Design the air cell of a soft finger that curls when its cells swell and push each other apart. Cells stand in a row at 11 mm pitch on a base strip 14 mm wide and 3 mm thick. Take the strip's top as datum. Under each cell's middle the strip has a cross seam and a 3 mm air port. Its locating pads will follow whatever opening you choose. Stay within 10 mm above the strip; the next finger's centre is 18 mm to the side.

Working pressure is 2 bar, relief 2.2, and the cell must survive 2.5, also at the finger's end where one wall has no neighbour. Each gap must give at least 23 N mm about the strip's middle. Cuts must heal within an hour at 90 °C or less, and the joint to the strip must be airtight. We use 780 a year, indoors.

Healing below 90 °C points to a Diels-Alder rubber, which closes cuts in 40 minutes at 80 °C and fuses to a strip of its own kind. I press the cell between two plates, with the core on the lower one and 0.5° of draft.

At 10.4 mm long it leaves a 0.6 mm slot, so the walls touch as soon as they swell. It is 14 mm wide and 9.5 high. Reckoned on its outside, a broad wall's load at 2 bar is 0.2 x 14 x 9.5 = 26.6 N. The air meets only 12.2 x 8.6 mm of it inside, and the rubber's stiffness and the strip's spring take more. If a fifth of the 26.6 N is left to push, at a 6.25 mm arm, that is about 33 N mm against the 23 asked. That fifth is an estimate, so measure the torque on the first finger.

An open box would balloon. A 2 mm cross rib ties sides and crown, and cuts the roof's span to 3.1 mm. It also bridges the strip's seam. An arch 5 mm wide and 5 high lets air from the port reach both halves. Sides and crown are 0.9 mm thick. The broad walls have 1.1, for the end cell's unsupported one. Survival at 2.5 bar needs a bench test.

CAD program (CadQuery, mm):

```python
"""Cell. One air cell, open toward the strip. Its two broad walls swell against the neighbours."""

import cadquery as cq

PITCH = 11
WIDTH = 14
DEPTH = 12.5
STRIP_T = 3
SLOT = 0.6  # between two cells: their walls close it as soon as they swell
CELL_L = PITCH - SLOT
CELL_R, CROWN_R = 2, 1.7
CELL_WALL, BROAD_WALL = 0.9, 1.1  # sides and crown, and the two walls that swell
RIB_T, ARCH_W, ARCH_H = 2, 5, 5  # a rib across the cell ties its sides and crown against ballooning; the air passes its arch
CELL_DRAFT = 0.5
CHAMBER_L = (CELL_L - RIB_T) / 2 - BROAD_WALL


def cell_mouth():
    """The openings on both sides of a cell's rib, which the strip's plinths fill."""
    return (
        cq.Sketch()
        .rarray(CHAMBER_L + RIB_T, 1, 2, 1)
        .rect(CHAMBER_L, WIDTH - 2 * CELL_WALL)
        .reset()
        .vertices()
        .fillet(CELL_R - CELL_WALL)
        .reset()
    )


mouth = cell_mouth()
chamber = (
    cq.Workplane("XY")
    .placeSketch(mouth)
    .extrude(DEPTH - STRIP_T - CELL_WALL, taper=CELL_DRAFT)
    .faces(">Z")
    .edges()
    .fillet(CROWN_R - CELL_WALL)
)
arch = cq.Workplane("YZ").slot2D(2 * ARCH_H, ARCH_W, 90).extrude(RIB_T, both=True)

cell = (
    cq.Workplane("XY")
    .placeSketch(cq.Sketch().rect(CELL_L, WIDTH).vertices().fillet(CELL_R).reset())
    .extrude(DEPTH - STRIP_T, taper=CELL_DRAFT)
    .faces(">Z")
    .edges()
    .fillet(CROWN_R)
    .cut(chamber)
    .cut(arch)
)

result = cell
```
